We want the large gear of a toy quadcopter's rotor drive. It takes 4.05 mN m at most and turns at up to 12,000 rpm, dry.

Its partner is a nylon pinion: 9 teeth, module 0.3, 20° pressure angle, profile shift +0.3, centres 5.4 mm apart, reduction 3:1, backlash 0.06 mm shared between the two.

Heights are from the wheel's lower face. The pinion's teeth run from −0.2 to 2.8 mm. A bush flange, 3.2 mm across, lies 0.1 mm below and carries any downward push. The wheel comes onto its steel shaft from below, over a 1.5 mm journal, to a knurled seat of 1.55 mm that runs from 0.2 to 3.0. There a 2.4 mm collar stops it. It must not slip on the seat.

Four go into each aircraft, 800,000 a year.

Three to one from nine teeth makes 27, with a profile shift of −0.3 to suit the pinion. The pitch radius is 4.05 mm, so the worst torque puts only 1 N on a tooth. Acetal runs dry against nylon.

The teeth are 2 mm wide and start 0.3 mm above the lower face. That keeps them inside the pinion's length at both ends, and only the hub can rub on the bush.

The hub is 3.2 mm across, like the bush's flange, and 3 mm high, so it fills the space up to the collar. Its bore is 1.51 mm: it passes over the 1.5 mm journal and grips the knurled seat by 0.04 mm. Six 1 mm holes pierce the web.

The wheel is moulded with teeth and bore in one insert, and fed all round the hub, which favours a round gear.

The model, in FreeCAD:

```python
"""Spur wheel."""

from math import acos, cos, degrees, pi, radians, sin, tan
import FreeCAD as App
import Part
from FreeCAD import Vector

PRESS = 0.04
MODULE = 0.3
WHEEL_TEETH = 27
SHIFT = 0.3
BACKLASH = 0.06
WHEEL_W = 2
WHEEL_HUB_D = 3.2
WHEEL_HUB_H = 3
SEAT_D = 1.55


def polar(r, angle):
    return Vector(r * cos(radians(angle)), r * sin(radians(angle)), 0)


def spline(points):
    curve = Part.BSplineCurve()
    curve.interpolate(points)
    return curve.toShape()


def gear_outline(teeth, shift):
    """Involute teeth of 20 degrees, one on +x."""
    pitch = MODULE * teeth / 2
    base, tip, root = pitch * cos(radians(20)), pitch + MODULE * (1 + shift), pitch - MODULE * (1.25 - shift)
    involute = lambda r: tan(acos(min(base / r, 1))) - acos(min(base / r, 1))
    thick = MODULE * (pi / 2 + 2 * shift * tan(radians(20))) - BACKLASH / 2
    half = lambda r: degrees(thick / (2 * pitch) + involute(pitch) - involute(r))
    start = max(base, root)
    radii = [start + (tip - start) * (k / 4) ** 1.5 for k in range(5)]
    edges = []
    for k in range(teeth):
        turn, step = 360 * k / teeth, 360 / teeth
        up, down = [polar(r, turn - half(r)) for r in radii], [polar(r, turn + half(r)) for r in reversed(radii)]
        feet = polar(root, turn - half(start)), polar(root, turn + half(start)), polar(root, turn + step - half(start))
        if root < base:
            edges.append(Part.makeLine(feet[0], up[0]))
        edges += [spline(up), Part.makeLine(up[-1], down[0]), spline(down)]
        if root < base:
            edges.append(Part.makeLine(down[-1], feet[1]))
        edges.append(Part.makeLine(feet[1], feet[2]))
    return Part.Face(Part.Wire(edges))


outline = gear_outline(WHEEL_TEETH, -SHIFT).translated(Vector(0, 0, 0.3))
wheel = outline.extrude(Vector(0, 0, WHEEL_W))
wheel = wheel.fuse(Part.makeCylinder(WHEEL_HUB_D / 2, WHEEL_HUB_H)).removeSplitter()

holes = [Part.makeCylinder((SEAT_D - PRESS) / 2, WHEEL_HUB_H + 2, Vector(0, 0, -1))]
for k in range(6):
    holes.append(Part.makeCylinder(0.5, WHEEL_HUB_H + 2, polar(2.2, 60 * k) + Vector(0, 0, -1)))
wheel = wheel.cut(holes)

result = wheel
Part.show(result)
```
